- Joins an antenna boom to an upright mast where they cross, on a multirotor. Every gram counts.
- Datum: the crossing point, x along the boom, y along the mast, mm.
- Mast: 30 mm round tube, against one face. Two 4 mm V-bolts hold it, with legs at (±28, ±28), each nut tightened to 250 N.
- Two 3.9 mm tapping screws go into the mast and the plastic plug inside it at (0, ±17) and fix height and aim.
- Boom: 16 mm square tube, on the other face, held by M4 bolts at (±30.5, 0).
- Antenna load on the joint: 0.43 N m steady, about 5 N m in a hard landing (estimate).
- Used outdoors in dry weather.
- Yearly need: 10.

All the interfaces lie on two parallel faces, so a flat laser-cut plate is enough: 76 x 72 mm with 3 mm corners, tumbled and anodised.

The V-bolts set the thickness. The plate touches the round mast along one line, and four nuts pull it back 28 mm to either side. That bends it with 2 x 250 x 28 = 14,000 N mm. The weakest section is that line itself, where the two tapping screws leave 63.8 mm of width. At 3 mm thickness the stress is about 146 MPa, safe in 6061-T6. At 2 mm it would be about 330 MPa, and the plate would yield.

Bolt holes are 4.5 mm, which leaves the V-bolts room for bending errors. The two screw holes are only 4.1 mm, because these screws set the aim. Being 34 mm apart, they each take about 150 N in a hard landing. The outermost holes keep over 5 mm of edge.

CAD program (FreeCAD, mm):

```python
"""Clamp plate."""

import FreeCAD as App
import Part
from FreeCAD import Vector

M4_HOLE = 4.5
CLAMP, CLAMP_BOLT_PITCH = (76, 72, 3), 61
KEY_SCREW_PITCH, KEY_SCREW_HOLE = 34, 4.1  # two screws through the plate into mast and plug fix the antenna's height and aim
V_SPAN = 56
V_PITCH = 56

plate = Part.makeBox(*CLAMP, Vector(-CLAMP[0] / 2, -CLAMP[1] / 2, 0))
corners = [e for e in plate.Edges if abs(e.CenterOfMass.z - CLAMP[2] / 2) < 1e-6]
plate = plate.makeFillet(3, corners)

holes = [(x, y, M4_HOLE) for x in (-V_SPAN / 2, V_SPAN / 2) for y in (-V_PITCH / 2, V_PITCH / 2)]
holes += [(x, 0, M4_HOLE) for x in (-CLAMP_BOLT_PITCH / 2, CLAMP_BOLT_PITCH / 2)]
holes += [(0, y, KEY_SCREW_HOLE) for y in (-KEY_SCREW_PITCH / 2, KEY_SCREW_PITCH / 2)]
plate = plate.cut([Part.makeCylinder(d / 2, CLAMP[2] + 2, Vector(x, y, -1)) for x, y, d in holes])

result = plate
Part.show(result)
```
